Each of a vehicle's two suspension springs needs a core that hangs from a fixed plate, centres the spring, sets its force and ends the travel. Heights are below that plate's underside. The spring is 49 mm outside and 41 mm inside; its lower end rests 85 mm down in a moving carrier, and its upper end, normally 13 mm down, must be adjustable by 5 mm each way and stay put. It pushes with 325 N as fitted and up to 405 N. The carrier is 5 mm thick under the spring, has a 17 mm hole on the same axis and must not rub. It may drop 10 mm and rise 17 mm. The plate is 10 mm thick with a 9 mm hole. When the wheels hang free, each core carries up to 435 N. Yearly need: 300.

Three diameters on one axis make this a lathe job, from S235 bar, zinc-plated.

At the top, 20 mm of M35 × 1.5 thread carries a bought slotted nut, 8 mm high, which a nylon patch in its thread keeps from turning by itself. That leaves it the 5 mm each way, and the thread still passes inside the 41 mm spring. Below it the body drops to 28 mm, so the nut slides on from underneath and the coils stay clear.

The body ends in a shoulder 68 mm below the plate, where the carrier's spring seat arrives after rising 17 mm. Inside its chamfer, the shoulder overlaps the 17 mm hole by 4.7 mm all round. From there a 14 mm stem runs through with 1.5 mm of air, and ends 100 mm down. A washer screwed under it stops the carrier after a 10 mm drop.

Both ends are tapped M8, 19 mm deep. The stem keeps 3 mm of wall round the thread; 435 N on that ring is about 4 MPa.

The model, in build123d:

```python
"""Spring post. Z is the height above the floor: the fixed plate's underside, from which the brief measures down, is at Z = 290 (HEAD_Z), and its top at BRIDGE_Z. The saddle is the moving carrier."""

from build123d import *

THICK_T = 10  # the fixed plate, and the carrier beside its spring seat
BRIDGE_Z = 300
SADDLE_Z = 200
SADDLE_TOP = SADDLE_Z + THICK_T
POST_D = 28
POST_STEM = 14
POST_THREAD = 19
SETTING_THREAD, SETTING_NUT, SETTING = (35, 1.5, 20), (52, 8), 5  # M35 x 1.5 and its length; DIN 981 KM7; its travel each way, which is 36 N on the wheels
DROOP, RISE = 10, 15
BUMP = RISE + 2  # 2 mm to spare before the carrier meets the shoulder
HEAD_Z = BRIDGE_Z - THICK_T
SPRING_POCKET = (50, 5)
SPRING_Z = (SADDLE_TOP - SPRING_POCKET[1], HEAD_Z - SETTING - SETTING_NUT[1])
FLIP = Rot(180, 0, 0)


def rings(*rows):
    """Half section of a turned piece, from rows of (bore, outside, from, to) along Z."""
    with BuildSketch(Plane.XZ) as section:
        for bore, outside, z0, z1 in rows:
            with Locations(((bore + outside) / 4, (z0 + z1) / 2)):
                Rectangle((outside - bore) / 2, z1 - z0)
    return section.sketch


def rims(part, *places):
    """The round edges at (diameter, z) of a turned piece."""
    return [e for e in part.edges().filter_by(GeomType.CIRCLE) if any(abs(2 * e.radius - d) + (e.arc_center - Vector(0, 0, z)).length < 0.001 for d, z in places)]


foot, shoulder, (d, _, long) = SADDLE_Z - DROOP, SPRING_Z[0] + BUMP, SETTING_THREAD
with BuildPart() as post:
    revolve(rings((0, POST_STEM, foot, shoulder), (0, POST_D, shoulder, HEAD_Z - long), (0, d, HEAD_Z - long, HEAD_Z)), Axis.Z)
    chamfer(rims(post, (POST_STEM, foot), (POST_D, shoulder)), 0.8)
    chamfer(rims(post, (d, HEAD_Z - long), (d, HEAD_Z)), 1.2)
    with Locations(Pos(0, 0, HEAD_Z), Pos(0, 0, foot) * FLIP):
        Hole(4, POST_THREAD)

result = post.part
```
